Behind a robot joint's motor, a magnetic encoder ring has to be carried on the end of the steel shaft. The ring is brittle bonded ferrite, 35 outside, 22 bore, 1 thick.

Measured rearward from the rear bearing's inner ring: the shaft is 20.01 across and ends at +4.1. The magnet ring's front face belongs at +3.1, because the sensor chips stand at +4.6 and want 0.5 of air. A fixed steel shield with a 24 opening ends at +2.2. The bearing's seat has a 24 opening too.

The shaft turns at up to 4,130 rpm, and the ring must neither slip nor tilt. Only its own inertia loads it. One per joint, 1,500 a year.

A ring 1 mm thick can't be trusted on its bore alone, so the hub backs it with a flange over its full 35 mm. The flange is 0.6 mm thick and starts at +2.5, which leaves 0.3 mm to the fixed shield.

In front of the flange the sleeve is 22 mm outside and passes through the 24 mm openings. It rests on the bearing's inner ring, and that contact sets the magnet's height without shims. Behind the flange it is 21.96 mm, a glue fit for the ring's bore, and ends level with the shaft.

The bore has 0.04 mm of clearance for retaining compound. A press fit would strain a wall of only 1 mm and could tilt the flange. I turn the hub from 6061 bar: it is light, and being non-magnetic it leaves the ring's pattern alone. It stays bare for the adhesive.

The part in FreeCAD (millimetres):

```python
"""Encoder hub.

z runs rearward from the joint's output face; the rear face of the bearing's inner ring, the brief's datum, is at z = 50.
"""

import FreeCAD as App
import Part
from FreeCAD import Vector

LEAD = 0.3  # lead-in of the bore
BREAK = 0.2  # chamfer of small edges
BOND = 0.04  # clearance of glued seats, on the diameter
GRIP = 0.01  # the shaft is ground this much over the bearing's bore (k5)
REAR_BEARING, REAR_BEARING_Z = (20, 27, 4), 46  # 6704
REAR_BEARING_END_Z = REAR_BEARING_Z + REAR_BEARING[2]
SHAFT_END_Z = 54.1
CODE_RING_D = 35
CODE_RING_BORE = 22
CODE_RING_Z = 53.1
CODE_FLANGE = 0.6
CODE_HUB_BORE = REAR_BEARING[0] + GRIP + BOND
CODE_HUB_OUTSIDE = [(CODE_RING_BORE, REAR_BEARING_END_Z), (CODE_RING_BORE, CODE_RING_Z - CODE_FLANGE), (CODE_RING_D, CODE_RING_Z - CODE_FLANGE), (CODE_RING_D, CODE_RING_Z),
                    (CODE_RING_BORE - BOND, CODE_RING_Z), (CODE_RING_BORE - BOND, SHAFT_END_Z, BREAK)]
CODE_HUB_INSIDE = [(CODE_HUB_BORE, REAR_BEARING_END_Z, LEAD), (CODE_HUB_BORE, SHAFT_END_Z)]


def chamfered(outline):
    """A closed outline as (radius, z) corners, with its chamfers cut."""
    corners = [Vector(p[0] / 2, 0, p[1]) for p in outline]
    points = []
    for k, corner in enumerate(corners):
        if len(outline[k]) > 2:
            points += [corner + (other - corner).normalize() * outline[k][2] for other in (corners[k - 1], corners[(k + 1) % len(corners)])]
        else:
            points.append(corner)
    return points


def half_section(outside, inside):
    """The face that a turned piece is revolved from."""
    points = chamfered(outside + inside[::-1])
    return Part.Face(Part.makePolygon(points + points[:1]))


hub = half_section(CODE_HUB_OUTSIDE, CODE_HUB_INSIDE).revolve(Vector(0, 0, 0), Vector(0, 0, 1), 360)

result = hub
Part.show(result)
```
